A 3 mm ribbon has to be tied to the pivot of a folding hand fan, and this part is what it is tied to. It hangs on a pin shoulder 2.2 mm in diameter and 1.6 mm long, between a 4 mm washer and a 3.2 mm head. The fan's wooden face lies 0.9 mm behind the washer's outer face, leans 3 degrees to the pin's square, and ends 18 mm below the pin's axis. The part must swing all the way round without scratching that face, take a tug of 15 N, reach no more than 25 mm from the axis, and not rust in damp hands. Yearly need: 20,000.

A strip bent into a teardrop, with an eye at each end, closes on itself when both eyes are on the pin, so it needs no joint. The eyes are 4 mm across with 2.5 mm holes; the 0.3 mm of play lets the two line up, and the 3.2 mm head still holds them.

The strip is 0.5 mm thick, so both eyes fit on the 1.6 mm shoulder with room to swing. The inner leg clears the wood by about 0.6 mm when parallel to it, but its play lets a tug tilt it onto the wood. The outer leg bulges to leave about 5 mm for the ribbon. The strip, 4 mm wide tapering to 2.3 mm, reaches 21 mm.

In a tug square to the pin each leg takes 7.5 N, at most 3.2 mm off the line of pull: 24 N mm on 0.11 mm³, about 215 MPa. Half-hard C260 brass, yielding near 350 MPa, stands that; a full tug along the pin would bend the strip. The strip is pierced, blanked, bent and tumbled bright.

The model, in CadQuery:

```python
"""Loop, lying down: X is up and Z runs out from the wood through the eyes; the origin is the middle of the inner eye's hole, on the face towards the washer."""

import cadquery as cq
from math import radians, sin, tan

LOOP_L, STRIP_T, EYE_D = 21, 0.5, 4
LOOP_END_W, EYE_HOLE_D, EYE_GAP = 2.2, 2.5, 0.02
LOOP_NECK, LOOP_NECK_R = 3, 4.25  # the legs part this far below the pin's axis
BULGE, BULGE_R, LOOP_OUT = 16, 7.25, 2.8  # the widest place, and its middle out from the inner eye
LOOP_END_R, LOOP_END_ANGLE = 2.25, 16


def slope(degrees):
    return tan(radians(degrees))


def loop_line():
    """The middle of the strip, from the end of the inner eye round the teardrop to the end of the outer one."""
    inner, outer = STRIP_T / 2, 1.5 * STRIP_T + EYE_GAP
    apex = LOOP_L - STRIP_T / 2 - LOOP_END_R + LOOP_END_R / sin(radians(LOOP_END_ANGLE))
    half = (apex - BULGE) * slope(LOOP_END_ANGLE)
    points = [(EYE_D / 2, inner), (-LOOP_NECK, inner), (-BULGE, LOOP_OUT - half), (-apex, LOOP_OUT),
              (-BULGE, LOOP_OUT + half), (-LOOP_NECK, outer), (EYE_D / 2, outer)]
    return [cq.Vector(x, y) for x, y in points]


def loop_bends(offset):
    """Start, middle and end of each bend, this far outside the middle of the strip."""
    points = loop_line()
    radii = [LOOP_NECK_R, BULGE_R, LOOP_END_R, BULGE_R, LOOP_NECK_R]
    bends = []
    for before, corner, after, radius in zip(points, points[1:], points[2:], radii):
        u, v = (before - corner).normalized(), (after - corner).normalized()
        w = (u + v).normalized()
        half_angle = u.getAngle(v) / 2
        length = radius / tan(half_angle)
        center = corner + w * (radius / sin(half_angle))
        turn = 1 if v.cross(u).z > 0 else -1
        scale = 1 - turn * offset / radius
        bend = (corner + u * length, center - w * radius, corner + v * length)
        bends.append([center + (p - center) * scale for p in bend])
    return bends


line = loop_line()
strip = cq.Workplane("XZ").moveTo(line[0].x, line[0].y - STRIP_T / 2)
for start, middle, end in loop_bends(STRIP_T / 2):
    strip = strip.lineTo(start.x, start.y).threePointArc((middle.x, middle.y), (end.x, end.y))
strip = strip.lineTo(line[-1].x, line[-1].y + STRIP_T / 2).lineTo(line[-1].x, line[-1].y - STRIP_T / 2)
for start, middle, end in reversed(loop_bends(-STRIP_T / 2)):
    strip = strip.lineTo(end.x, end.y).threePointArc((middle.x, middle.y), (start.x, start.y))
strip = strip.lineTo(line[0].x, line[0].y + STRIP_T / 2).close().extrude(EYE_D, both=True)

eye = cq.Workplane("XY").circle(EYE_D / 2).extrude(LOOP_L, both=True)
legs = (
    cq.Workplane("XY")
    .polyline([(0, -EYE_D / 2), (0, EYE_D / 2), (-LOOP_L - 1, LOOP_END_W / 2), (-LOOP_L - 1, -LOOP_END_W / 2)])
    .close()
    .extrude(LOOP_L, both=True)
)
hole = cq.Workplane("XY").circle(EYE_HOLE_D / 2).extrude(LOOP_L, both=True)

result = strip.intersect(eye.union(legs)).cut(hole)
```
